A removable cover is needed to protect a servo motor's encoder from hose spray and hold its 6 mm feedback lead against a 156 N pull. Taking the joint with the motor's rear bell as datum, a round deck 35.95 mm across enters 3.5 mm and carries an O-ring of 1 mm cord, on a 34.5 mm groove floor centred at 1.4 mm; four M1.6 threads lie at x ±18.2, y ±10.7 mm; and a 34 mm circuit board with its socket reaches 15.3 mm deep, with thin wires folded beyond it. The lead's outlet, 22 x 12.4 mm with a 6 mm sleeve and M2 screws 17 mm apart, seats 21.5 mm from the axis on the +y side, 13 mm from the joint, while a second outlet overhangs the last 1.7 mm before the joint at that same distance; depth is limited to 22 mm, for 10,000 covers a year.

A cup with ears and a lead pad is simple to die-cast in A380, and metal also earths and shields the encoder. It is 19.5 mm deep with a 1.8 mm floor, which leaves 2.4 mm under the socket for the folded wires.

The rim is bored to 36 mm for 4 mm. It centres on the deck and squeezes the O-ring into 0.75 mm, 25%. A small cone at the mouth leads the ring in. The wall left outside the bore is 1.3 mm.

Four ears, 3 mm thick, put the screws outside the seal, so their holes need no sealing. The lead pad is machined flat at 21.5 mm for the outlet, with a 6 mm hole and two blind M2 threads that do not open into the inside. Near the joint the pad steps down 0.4 mm, so the cover slides off under the other outlet.

CAD program (build123d, mm):

```python
"""Encoder cover. Die-cast cup with four ears, a bore for the O-ring and the feedback entry."""

import math
from build123d import *

SIDE = 40
SCOOP = 7.5
COVER_H = 19.5
COVER_D, COVER_EDGE_R = 38.6, 1.5
EAR_X, EAR_Y, EAR_R, EAR_H, EAR_HOLE = 18.2, 10.7, 1.8, 3, 1.8
EAR_BLEND = 0.8
EAR_SEAT_D = 3.5
DRAFT = 1
CORE_DRAFT = 2
CAST_R = 1
LEAD_IN = 0.3
DECK_H = 3.5
COVER_WALL, COVER_FLOOR, COVER_BORE, COVER_BORE_H = 1.6, 1.8, 36, DECK_H + 0.5
M2 = 2
M2_PITCH = 0.4
TOOTH_ROOT = 15.25
PAD_W, PAD_Y, PAD_STOCK, CORE_HOLE = 22.6, 21.5, 0.6, 6  # pads for the outlets on the back of rear bell and cover
PAD_STEP, PAD_STEP_Z = 0.4, 17  # lets the cover pass under the power outlet's flange
OUTLET_PITCH = 17
OUTLET_TAP = 4.2
OUTLET_DRILL = 4.9
Z_FEEDBACK = 6.5
UP = (Align.CENTER, Align.CENTER, Align.MIN)
DOWN = (Align.CENTER, Align.CENTER, Align.MAX)


def lean(height, angle):
    return height * math.tan(math.radians(angle))


EARS = [(EAR_X, EAR_Y), (-EAR_X, EAR_Y), (-EAR_X, -EAR_Y), (EAR_X, -EAR_Y)]
OUTLET_SCREWS = [(side * OUTLET_PITCH / 2, 0) for side in (-1, 1)]


def pad_plane(z):
    """The machined face of an outlet pad, seen from behind, with its origin on the cable."""
    return Plane((0, PAD_Y, z), x_dir=(-1, 0, 0), z_dir=(0, 1, 0))


def rim_outline():
    """The round joint between rear bell and cover, blended into the four screw ears."""
    with BuildSketch() as ear:
        corner, root = (EAR_X + EAR_R, EAR_Y + EAR_R), COVER_D / 2 - SCOOP
        Polygon(corner, (root, corner[1]), (root, EAR_R), (corner[0], EAR_Y - EAR_R), align=None)
        fillet(ear.vertices().group_by(Axis.X)[-1], EAR_R)
        mirror(about=Plane.XZ)
        mirror(about=Plane.YZ)
    with BuildSketch() as outline:
        Circle(COVER_D / 2)
        add(ear.sketch)
        fillet([v for v in outline.vertices() if abs(math.hypot(v.X, v.Y) - COVER_D / 2) < 0.001 and abs(v.Y) > 0.01], EAR_R)
    return outline.sketch


def pad_outline():
    """The outlet pad on the back, with its machining stock."""
    with BuildSketch() as outline:
        with Locations((0, PAD_Y + PAD_STOCK)):
            RectangleRounded(PAD_W, PAD_Y, CAST_R / 2, align=(Align.CENTER, Align.MAX))
    return outline.sketch


def under_shoulder(radius, z, depth, blend):
    """The room round a drafted wall of this radius, below a shoulder at z that blends into it."""
    with BuildPart() as room:
        with BuildSketch(Plane.XZ) as section:
            Polygon((radius, z), (radius - lean(depth, CORE_DRAFT), z - depth), (SIDE, z - depth), (SIDE, z), align=None)
            fillet(section.vertices().sort_by_distance((radius, z))[0], blend)
        revolve(axis=Axis.Z)
    return room.part


def tapped_hole(d, pitch, thread, drill):
    """The room of a blind tapped hole that goes down from z = 0."""
    core = (d - pitch) / 2
    with BuildPart() as hole:
        with BuildSketch(Plane.XZ):
            Polygon((0, 0), (0, -drill - lean(core, 20)), (core, -drill), (core, -thread), (d / 2, -thread), (d / 2, 0), align=None)
        revolve(axis=Axis.Z)
    return hole.part


def outlet_seat(z):
    """What is machined from a pad: its face, the hole for the cores and two blind M2 holes."""
    thread = tapped_hole(M2, M2_PITCH, OUTLET_TAP, OUTLET_DRILL)
    with BuildPart() as seat:
        with Locations(pad_plane(z)):
            Box(SIDE, SIDE, 2 * CAST_R, align=UP)
            Cylinder(CORE_HOLE / 2, PAD_Y - TOOTH_ROOT, align=DOWN)
            with Locations(*OUTLET_SCREWS):
                add(thread)
    return seat.part


def cover_body(stock=0):
    """The cover before its bore and holes, with stock on its rim; z = 0 is its closed end."""
    rim, pad, ear_z = rim_outline(), pad_outline(), COVER_H - EAR_H
    below_ears = under_shoulder(COVER_D / 2 - lean(EAR_H + stock, CORE_DRAFT), ear_z, 2 * EAR_BLEND, EAR_BLEND)
    with BuildPart() as blends:  # under the ears, beside flat seats for the screw heads
        with BuildSketch(Plane.XY.offset(COVER_H)):
            add(rim)
        extrude(amount=-EAR_H - EAR_BLEND, taper=1.5 * DRAFT)
        add(below_ears, mode=Mode.SUBTRACT)
        with Locations(*[(x, y, ear_z) for x, y in EARS]):
            Cylinder(EAR_SEAT_D / 2, EAR_BLEND, align=DOWN, mode=Mode.SUBTRACT)
        split(bisect_by=Plane.XY.offset(ear_z), keep=Keep.BOTTOM)
    with BuildPart() as cover:
        with BuildSketch(Plane.XZ) as cup:
            Polygon((0, 0), (COVER_D / 2 - lean(COVER_H + stock, DRAFT), 0), (COVER_D / 2 - lean(EAR_H + stock, DRAFT), ear_z), (0, ear_z), align=None)
            fillet(cup.vertices().group_by(Axis.Y)[0].sort_by(Axis.X)[-1], COVER_EDGE_R)
        revolve(axis=Axis.Z)
        for outline, height in ((rim, EAR_H), (pad, COVER_H)):
            with BuildSketch(Plane.XY.offset(COVER_H + stock)):
                add(outline)
            extrude(amount=-height - stock, taper=DRAFT)
        add(blends.part)
        with BuildSketch(Plane.XZ) as room:
            inside = COVER_D / 2 - COVER_WALL
            Polygon((0, COVER_FLOOR), (inside - lean(COVER_H - COVER_FLOOR, 1.5 * DRAFT), COVER_FLOOR), (inside, COVER_H + stock),
                    (0, COVER_H + stock), align=None)
            fillet(room.vertices().group_by(Axis.Y)[0].sort_by(Axis.X)[-1], CAST_R)
        revolve(axis=Axis.Z, mode=Mode.SUBTRACT)
    return cover.part


body, entry = cover_body(), outlet_seat(Z_FEEDBACK)
with BuildPart() as cover:
    add(body)
    with Locations((0, 0, COVER_H)):
        Cylinder(COVER_BORE / 2, COVER_BORE_H, align=DOWN, mode=Mode.SUBTRACT)
        Cone(COVER_BORE / 2, COVER_BORE / 2 + LEAD_IN, 2 * LEAD_IN, align=DOWN, mode=Mode.SUBTRACT)
    with Locations(*EARS):
        Hole(EAR_HOLE / 2)
    add(entry, mode=Mode.SUBTRACT)
    with Locations((0, PAD_Y - PAD_STEP, PAD_STEP_Z)):
        Box(SIDE, CAST_R, COVER_H, align=(Align.CENTER, Align.MIN, Align.MIN), mode=Mode.SUBTRACT)

result = cover.part
```
